Design the carriage that moves an 18 N tower along two 10 mm shafts, 600 a year. Origin: rear shaft's axis, mid-carriage; x forward, y along the shafts, z up, mm. Second shaft at x 60; tower's weight at x -50 and, with its head raised, about z 180; a 20 N knock at x 158. Bushes are 12 outside, 11 long, with a flange 15 x 1. Travel is 302 between stops 387 apart on the rear shaft.

A toothed belt, 6 wide, runs at x 83 with its back at z 3.7. It pulls with up to 40 N and is gripped from below by a clamp with M3 screws at x 73.5, y ±5. The tower's bracket lies on z 9: M4 at x 13/27, y -4.5/21.5, and 4 mm dowels at x 20, y -6.5/23.5. A sensor flag hangs at z -9: M3 at x 48.5, y ±4. The floor is at z -29, a lid at z 21.

The belt pulls 83 mm ahead of the rear shaft and tries to twist the carriage. So the rear sleeve is as long as travel allows: 387 - 302 = 85 mm, or 83 mm plus two bush flanges. Its bushes then sit 72 mm apart. When the belt starts the tower, whose weight lies 50 mm behind that shaft, the lever is 83 + 50 = 133 mm, and each bush takes up to 40 x 133 / 72 = 74 N sideways. That weight also lies up to 176 mm above the belt and tips the carriage along the shafts, which puts 40 x 176 / 72 = 98 N up or down on each bush, besides its 18 x 110 / 60 / 2 = 17 N of the weight. Together that is up to 137 N, or 1.2 N/mm² on a bore of 10 x 11 mm, which a polymer bush bears easily. The front shaft gets one short bore, 28 mm long, for a single bush. It stops the carriage rolling. Its round bore also ties the carriage to the shafts' distance, so the bores of the carriage and of the shaft supports must each keep 60 mm within 0.02 mm; the bushes' play of 0.06 mm then keeps it from fighting the other two.

Both 12 mm bores must be parallel, and are bored in one set-up in a milled block of 6061, 18 mm thick. That leaves 3 mm above and below them. In plan the block steps from 83 to 56 to 28 mm, with 6 mm radii in the corners.

The nose is cut away from below to z 3.7. The belt's back lies against that face, and the clamp presses it there. The dowel holes are reamed to 3.98 mm, so that the pins stay in the carriage.

The model, in CadQuery:

```python
"""Carriage. Two bushes on the rear shaft, one on the front shaft; its nose takes the belt clamp.

The rear shaft's axis is drawn at x -72, z 38: take 72 from the brief's x, and add 38 to its z.
"""

import math
import cadquery as cq

UP = (0, 0, 1)
DOWN = (0, 0, -1)
RIGHT = (0, 1, 0)
LEFT = (0, -1, 0)
BOTH = (-1, 1)
PITCH = {2.5: 0.45, 3: 0.5, 3.5: 0.6, 4: 0.7}  # ISO metric coarse
CLEAR = {2.5: 2.9, 3: 3.4, 4: 4.5}
LEAD_IN, DRILL_POINT, TAP_RUNOUT = 0.3, 118, 3  # chamfer; degrees; pitches drilled past a thread
THREAD_L = {2.5: 7, 3: 7, 4: 10}  # blind threads in aluminium
DOWEL_D = 4
DOWEL_TIGHT = DOWEL_D - 0.02
BELT_PITCH = 2.5
BELT_T = 0.6
SMALL_TEETH = 16
SMALL_R = SMALL_TEETH * BELT_PITCH / math.tau - 0.25
CLAMP_SPAN = (-13, 3.5)
CLAMP_SCREWS = [(-9.5, s * 5) for s in BOTH]
RUN = SMALL_R + BELT_T  # from a pulley's axis to the belt's back
BUSH_D = 12
FLAG_SCREWS = [(s * 4, 5.5) for s in BOTH]
SHAFT_X = (-72, -12)
SHAFT_Z = 38
X_BELT_X = 11
X_BELT_Z = 35
CARRIAGE_Z, CARRIAGE_PLAN = (29, 47), ((-82, -62, 83), (-62, -38, 56), (-38, 15, 28))  # from x, to x, length
NOSE_STEP = (X_BELT_X + CLAMP_SPAN[0] - 0.5, X_BELT_Z + RUN)  # from x, up to z
X_FLAG_X = -18
TOWER_X, TOWER_Y, TOWER_Z = -122, 44, 7
HEEL_T = 8
HEEL_Z = CARRIAGE_Z[1] - TOWER_Z
HEEL_BOLTS = [(x, s * 13, HEEL_Z + HEEL_T) for s in BOTH for x in (63, 77)]
TONGUE_DOWELS = [(70, s * 15, HEEL_Z + HEEL_T) for s in BOTH]
ARM_Y = 4
PROBE_Y = -12.5
CARRIAGE_Y = TOWER_Y + ARM_Y + PROBE_Y  # in line with the probe
CARRIAGE_TAPS, CARRIAGE_DOWELS = ([(x + TOWER_X, y + TOWER_Y - CARRIAGE_Y, CARRIAGE_Z[1]) for x, y, _ in spots] for spots in (HEEL_BOLTS, TONGUE_DOWELS))
X_FLAG_TAPS = [(X_FLAG_X - v, u, CARRIAGE_Z[0]) for u, v in FLAG_SCREWS]


def facing(point, way):
    """The place at point whose z axis looks along way."""
    return cq.Location(cq.Plane(origin=point, normal=way))


def block(x, y, z):
    size = (abs(x[1] - x[0]), abs(y[1] - y[0]), abs(z[1] - z[0]))
    return cq.Workplane("XY").box(*size).translate((sum(x) / 2, sum(y) / 2, sum(z) / 2))


def span(size, middle=0):
    return middle - size / 2, middle + size / 2


def turned(*outline):
    """A body of revolution about z, from (r, z) corners."""
    return cq.Workplane("XZ").polyline(outline).close().revolve(360, (0, 0), (0, 1))


def plain(d, depth, lead=LEAD_IN):
    """A drilled or bored hole with its lead-in."""
    return turned((0, 0), (d / 2 + lead, 0), (d / 2, -lead), (d / 2, -depth), (0, -depth))


def tapped(d, depth=None):
    """A blind thread, with the tap drill's run-out and point."""
    depth = depth or THREAD_L[d]
    core, floor = round(d - PITCH[d], 2) / 2, depth + TAP_RUNOUT * PITCH[d]
    point = core / math.tan(math.radians(DRILL_POINT / 2))
    return turned((0, 0), (d / 2 + LEAD_IN, 0), (d / 2, -LEAD_IN), (d / 2, -depth), (core, -depth), (core, -floor), (0, -floor - point))


def holes(body, tool, spots, way):
    """Sinks tool at each spot of a face that looks along way."""
    for spot in spots:
        body = body.cut(cq.Workplane(obj=tool.val().moved(facing(spot, way))))
    return body


def inner_corner(edge):
    c = edge.Center()
    return any(abs(c.x - x0) + abs(abs(c.y) - length / 2) < 0.01 for x0, _, length in CARRIAGE_PLAN[1:])


low, top = CARRIAGE_Z
rear, middle, nose = (block((x0, x1), span(length), CARRIAGE_Z) for x0, x1, length in CARRIAGE_PLAN)
carriage = rear.union(middle).union(nose).edges("|Z").filter(inner_corner).fillet(6)
carriage = carriage.cut(block((NOSE_STEP[0], CARRIAGE_PLAN[2][1]), span(CARRIAGE_PLAN[2][2]), (low, NOSE_STEP[1])))
for x, (_, _, length) in zip(SHAFT_X, CARRIAGE_PLAN[::2]):
    carriage = holes(carriage, plain(BUSH_D, length), [(x, length / 2, SHAFT_Z)], RIGHT)
carriage = holes(carriage, plain(BUSH_D, 1), [(SHAFT_X[0], -CARRIAGE_PLAN[0][2] / 2, SHAFT_Z)], LEFT)
carriage = holes(carriage, tapped(4), CARRIAGE_TAPS, UP)
carriage = holes(carriage, plain(DOWEL_TIGHT, top - low), CARRIAGE_DOWELS, UP)
carriage = holes(carriage, plain(CLEAR[3], top - low), [(X_BELT_X + x, y, top) for x, y in CLAMP_SCREWS], UP)
carriage = holes(carriage, tapped(3), X_FLAG_TAPS, DOWN)

result = carriage
```
